A thin tube, 7 mm outside and 6 mm inside, turns with a robot joint's output and ends at the rear. This part carries a magnetic encoder ring on it and must come off again for service. Heights are z from the joint's mounting face, negative to the rear; the tube ends at −76.2, and its last 1 mm tapers to 6.5 mm.

The ring is 15 × 29 × 1.2 mm and is bonded on. Its front face must stand at −69.8, which is 0.4 mm from a sensor chip. The sensor board lies in front, from −67.5 to −68.5, with a 9.6 mm hole. Beyond it, the rear face of the tube's ball bearing is at −66.2; its inner ring turns with the tube and is 8.9 mm across.

A fixed circuit board with a 20 mm hole surrounds the rear part from −72.5 to −74.1 and is fitted later. A grommet begins at −76.7. There is hardly any load, but slip would falsify the angle. 5,000 a year.

The gap of 0.4 mm should set itself. So a nose, 8.6 mm across, reaches through the sensor board and stops on the bearing's inner ring; the length turned on the lathe then places the encoder ring. The nose clears the board's hole by 0.5 mm.

Behind the ring the hub is a slit clamp, 18 mm across, closed by one M2 screw. It grips the tube all round without marking it and opens with one key. A cross-cut of 0.5 mm through half the section separates the clamp from the ring's seat; otherwise tightening would pull the ring out of true. The screw's head sits in a milled notch, so it stays within the 20 mm hole of the board that comes later.

It is turned from 7075, which holds the small thread well, then slit and notched on the mill.

The part in CadQuery (millimetres):

```python
"""Encoder hub. A slit clamp on the centre tube. Its nose stops on the tube bearing, which sets the ring's gap; loosened, it slides off to the rear with the ring."""

import math
import cadquery as cq

EDGE = 0.3
THREAD = {2: (0.4, 2.2), 2.5: (0.45, 2.7), 3: (0.5, 3.4), 4: (0.7, 4.5)}
SLIP = 0.04
TUBE_BEARING_Z = -66.2
FLOOR_REAR_Z = -67.5
TUBE_D = 7
TUBE_REAR_Z = -76.2
CODE_RING = (15, 29, 1.2)
CHIP, CHIP_GAP = (5, 5, 0.9), 0.4
CLAMP_D, CLAMP_NOSE_D, CLAMP_FLANGE_T, CROSS_CUT, CLAMP_SLIT = 18, 8.6, 0.8, 0.5, 1
CLAMP_SCREW_R = 5.4
CLAMP_SEAT_Y = 3.6
CLAMP_NOTCH_X = 2
CLAMP_NOTCH_ROUND = 1.5
SENSOR_T = 1
SENSOR_REAR_Z = FLOOR_REAR_Z - SENSOR_T
OUTPUT_RING_Z = SENSOR_REAR_Z - CHIP[2] - CHIP_GAP - CODE_RING[2]


def broken(corners):
    """The (diameter, z) points of a turned section; a third number on a corner is its chamfer."""
    points = []
    for before, corner, after in zip(corners[-1:] + corners[:-1], corners, corners[1:] + corners[:1]):
        d, z, *size = corner
        for other in (before, after) if size else ():
            share = size[0] / math.hypot((other[0] - d) / 2, other[1] - z)
            points.append((d + (other[0] - d) * share, z + (other[1] - z) * share))
        if not size:
            points.append((d, z))
    return points


def section(corners):
    """The half section of a turned piece, to be revolved about z."""
    return cq.Workplane("XZ").polyline([(d / 2, z) for d, z in broken(corners)]).close()


CLAMP_BORE, CROSS_CUT_Z = TUBE_D + SLIP / 2, OUTPUT_RING_Z - CLAMP_FLANGE_T - CROSS_CUT
CLAMP_L = CROSS_CUT_Z - TUBE_REAR_Z
CLAMP_SCREW_Z = TUBE_REAR_Z + CLAMP_L / 2
ENCODER_HUB = [
    (CLAMP_BORE, TUBE_BEARING_Z, EDGE), (CLAMP_NOSE_D, TUBE_BEARING_Z), (CLAMP_NOSE_D, OUTPUT_RING_Z + CODE_RING[2]),
    (CODE_RING[0] - SLIP, OUTPUT_RING_Z + CODE_RING[2], 0.2), (CODE_RING[0] - SLIP, OUTPUT_RING_Z), (CLAMP_D, OUTPUT_RING_Z),
    (CLAMP_D, TUBE_REAR_Z, 0.2), (CLAMP_BORE, TUBE_REAR_Z, 0.2)]

cross_cut = cq.Workplane(origin=(0, -CLAMP_D / 2, CROSS_CUT_Z)).box(CLAMP_D, CLAMP_D, CROSS_CUT, centered=False)
slit = cq.Workplane(origin=(0, -CLAMP_SLIT / 2, TUBE_REAR_Z)).box(CLAMP_D, CLAMP_SLIT, CLAMP_L, centered=False)
notch = (
    cq.Workplane(origin=(CLAMP_NOTCH_X, CLAMP_SEAT_Y, TUBE_REAR_Z))
    .box(CLAMP_D, CLAMP_D, CLAMP_L, centered=False)
    .edges("|Z").fillet(CLAMP_NOTCH_ROUND)
)
hub = section(ENCODER_HUB).revolve(360, (0, 0, 0), (0, 1, 0)).cut(cross_cut).cut(slit).cut(notch)

across = cq.Workplane("XZ", origin=(CLAMP_SCREW_R, 0, CLAMP_SCREW_Z))
for d, side in ((THREAD[2][1], 1), (2, -1)):
    hub = hub.cut(across.circle(d / 2).extrude(-side * CLAMP_D / 2))

result = hub
```
